Between a gearbox and a 200 mm vehicle wheel, this part carries the wheel and turns it with up to 66 N m. From the gearbox's output face outward: the face has a 20 mm centring hole 4 mm deep, six M5 threads 11 mm deep on a 42 mm circle, and on that circle, midway between two threads, a 5 mm hole for a locating pin whose 7 mm shank is pressed into this part; the hub starts at 10 mm, is 76 mm long, and has a 30 mm bore and a keyway for an 8 x 7 x 50 mm key at mid-length; a cap with a 2 mm pilot is drawn against the hub's far end by an M6 screw. Screw recesses in the hub leave a flat face 59 mm across beside the gearbox, the wheel brings 720 N up to 93 mm beyond the hub's near end and 200 N sideways at the floor, and 400 are made a year.

The worst bending is at the shoulder where the hub starts: 720 N × 93 mm plus 200 N × 100 mm is about 87 N m. On a 30 mm shaft that gives 33 MPa, so the bore's diameter is ample. I use 42CrMo4, turned in one piece with its flange, then milled and blackened.

The flange is 58 mm across and 10 thick. Its six screw heads are sunk 5.5 mm, so the hub seats flat over them. A 3 mm pilot centres it in the gearbox. The pin's seat is 7 mm deep and ends at a shoulder, with a 3 mm hole behind it that lets air out and a punch in.

The shaft measures 29.96 mm, so the wheel slides on by hand. It is 73 mm long, 3 short of the hub. The cap's pilot fits in that gap, and its screw clamps the hub instead of bottoming on the shaft.

CAD program (build123d, mm):

```python
"""Wheel axle. Bolts to the gearbox's output flange and drives the wheel's hub by one key"""

import math
from functools import cache
from build123d import *

PITCH = {3: 0.5, 4: 0.7, 5: 0.8, 6: 1.0, 8: 1.25, 12: 1.5}
CLEAR = {3: 3.4, 4: 4.5, 5: 5.5, 6: 6.6, 8: 9.0}
COUNTERBORE = {5: 9.5, 6: 11.0}
LEAD_IN = 0.5  # chamfer on bores and spigots
SLIP = 0.02
RECESS_Z = 38
HUB_BORE = 30
HUB_KEY_W = 8
HUB_KEY_H = 7
HUB_KEY_L = 50
HUB_PLAY = 0.04  # f7: the hub slides over the axle
CAP_PILOT = 2
AXLE_FLANGE_D, AXLE_FLANGE_T, AXLE_PILOT_D, AXLE_PILOT_H, AXLE_BOLT_R, AXLE_BOLT_SINK = 58, 10, 20, 3, 21, 5.5
AXLE_L, AXLE_THREAD = 2 * RECESS_Z - CAP_PILOT - 1, 16
AXLE_BOLTS, DOWEL_D, DOWEL_L, DOWEL_ANGLE = 6, 5, 12, 30
DOWEL_HEAD_L = 5
DOWEL_SHANK_L, DOWEL_VENT = DOWEL_L - DOWEL_HEAD_L, 3  # its shank is pressed down to a shoulder in the axle; the vent also takes a punch
DOWN = (Align.CENTER, Align.CENTER, Align.MAX)


def half_section(*points):
    """A sketch to revolve about z, from (radius, z)."""
    with BuildSketch(Plane.XZ) as half:
        Polygon(*points, align=None)
    return half.sketch


def seat(point, way):
    """A place whose z points along way."""
    return Location(Plane(origin=point, z_dir=way))


def ring_of(r, count, first=0):
    return [(r * math.cos(a), r * math.sin(a)) for a in (math.radians(first + k * 360 / count) for k in range(count))]


@cache
def tapped(d, depth):
    """A blind thread under z = 0, drilled three pitches deeper."""
    with BuildPart() as hole:
        Cylinder(d / 2, depth, align=DOWN)
        Cylinder(core_drill(d) / 2, depth + 3 * PITCH[d], align=DOWN)
    return hole.part


def core_drill(d):
    return round(d - PITCH[d] + 0.01, 1)


@cache
def seat_bore(d, depth):
    """A bore under z = 0 with its lead-in."""
    with BuildPart() as bore:
        revolve(half_section((0, -depth), (d / 2, -depth), (d / 2, -LEAD_IN), (d / 2 + LEAD_IN, 0), (0, 0)), Axis.Z)
    return bore.part


AXLE_SCREWS = ring_of(AXLE_BOLT_R, AXLE_BOLTS)
AXLE_DOWELS = ring_of(AXLE_BOLT_R, 1, DOWEL_ANGLE)
AXLE_OUTLINE = [((AXLE_PILOT_D - SLIP) / 2 - LEAD_IN, -AXLE_PILOT_H), ((AXLE_PILOT_D - SLIP) / 2, LEAD_IN - AXLE_PILOT_H), ((AXLE_PILOT_D - SLIP) / 2, 0),
                (AXLE_FLANGE_D / 2, 0), (AXLE_FLANGE_D / 2, AXLE_FLANGE_T), ((HUB_BORE - HUB_PLAY) / 2, AXLE_FLANGE_T),
                ((HUB_BORE - HUB_PLAY) / 2, AXLE_FLANGE_T + AXLE_L - 1), ((HUB_BORE - HUB_PLAY) / 2 - 1, AXLE_FLANGE_T + AXLE_L)]
HUB_KEY_FLOOR = HUB_BORE / 2 - 4

with BuildPart() as axle:
    revolve(half_section((0, -AXLE_PILOT_H), *AXLE_OUTLINE, (0, AXLE_FLANGE_T + AXLE_L)), Axis.Z)
    with Locations((0, 0, AXLE_FLANGE_T)):
        with Locations(*AXLE_SCREWS):
            CounterBoreHole(CLEAR[5] / 2, COUNTERBORE[5] / 2, AXLE_BOLT_SINK, AXLE_FLANGE_T)
        with Locations(*AXLE_DOWELS):
            Hole(DOWEL_VENT / 2, AXLE_FLANGE_T)
    with Locations(*[seat((x, y, 0), (0, 0, -1)) for x, y in AXLE_DOWELS]):
        add(seat_bore(DOWEL_D, DOWEL_SHANK_L), mode=Mode.SUBTRACT)
    with Locations((0, 0, AXLE_FLANGE_T + AXLE_L)):
        add(tapped(6, AXLE_THREAD), mode=Mode.SUBTRACT)
    with BuildSketch(Plane.YZ.offset(HUB_KEY_FLOOR)):
        with Locations((0, AXLE_FLANGE_T + RECESS_Z)):
            SlotOverall(HUB_KEY_L, HUB_KEY_W, rotation=90)
    extrude(amount=HUB_KEY_H, mode=Mode.SUBTRACT)

result = axle.part
```
